A ball screw nut is sold without its screw, and its loose balls would fall inward. This part fills the nut until it is fitted, then hands it over to the screw. Datum: the end that meets the screw.

- **Nut:** 63 mm long. On the screw, its 6.35 mm balls reach in to a 25.65 mm circle. They must not drop far, nor catch as they cross.
- **Screw:** root 25.5 mm. In front of the thread is a journal, 20 mm in diameter and 80 mm long, on which this part is held in line by hand.
- **Clips:** one beyond each end of the nut, pushed on from the side. Each is of 2 mm wire, grips a 23 mm circle, and reaches 120° round to either side of its loop. Neither may slide along when the nut, about 0.55 kg, knocks against it.

Allow 60 g. The yearly number is 6,000.

The balls need one even diameter from end to end, just under the screw's root. A moulded part would taper: half a degree over 94 mm is 0.8 mm on the radius. So this is turned from drawn aluminium bar, 25 mm in diameter. Balls drop 0.3 mm onto it. It weighs about 45 g; steel would be about 130 g.

The 20.1 mm bore slides over the journal and centres the sleeve on the screw. It is 92 mm deep, so the 80 mm journal goes in fully, and the far end is shut by a 2 mm floor. The wall is 2.45 mm, and 1.45 mm under the clips' grooves.

Two milled grooves, 10.5 and 91.5 mm from the open end, take the clips. They are 2.1 mm wide and 1 mm deep, half the wire, so a knock from the nut meets a wall and does not lift the clip. They run 122° to each side. The outer edges are chamfered 0.3 mm at the open end and 0.6 mm at the shut one.

CAD program (build123d, mm):

```python
"""Transport sleeve."""

from build123d import *

wire_d = 2
grip_end = 120
front_clip_z = 35
rear_clip_z = -46
sleeve_d, sleeve_length = 25, 94  # just under the screw's root
sleeve_front, sleeve_chamfer = 37.5, 0.6  # from the middle of the nut
sleeve_bore, sleeve_floor, mouth_chamfer = 20.1, 2, 0.3  # the bore centres it on the screw's 20 mm journal
groove_d, groove_w = sleeve_d - wire_d, wire_d + 0.1  # half the wire deep, so that no push along the sleeve lifts a clip out
groove_end = grip_end + 2
groove_tool_d = 16
sleeve_rear = sleeve_front - sleeve_length
MIN_Z = (Align.CENTER, Align.CENTER, Align.MIN)

with BuildPart() as sleeve:
    Cylinder(sleeve_d / 2, sleeve_length, rotation=(0, 0, 180), align=MIN_Z)
    chamfer(sleeve.edges().sort_by(Axis.Z)[-1], sleeve_chamfer)
    chamfer(sleeve.edges().sort_by(Axis.Z)[0], mouth_chamfer)
    Cylinder(sleeve_bore / 2, sleeve_length - sleeve_floor, align=MIN_Z, mode=Mode.SUBTRACT)
    with BuildSketch(*[Plane.XY.offset(z - sleeve_rear) for z in (front_clip_z, rear_clip_z)]):
        SlotArc(Edge.make_circle((groove_d + groove_tool_d) / 2, start_angle=-groove_end, end_angle=groove_end), groove_tool_d)
    extrude(amount=groove_w / 2, both=True, mode=Mode.SUBTRACT)

result = sleeve.part
```
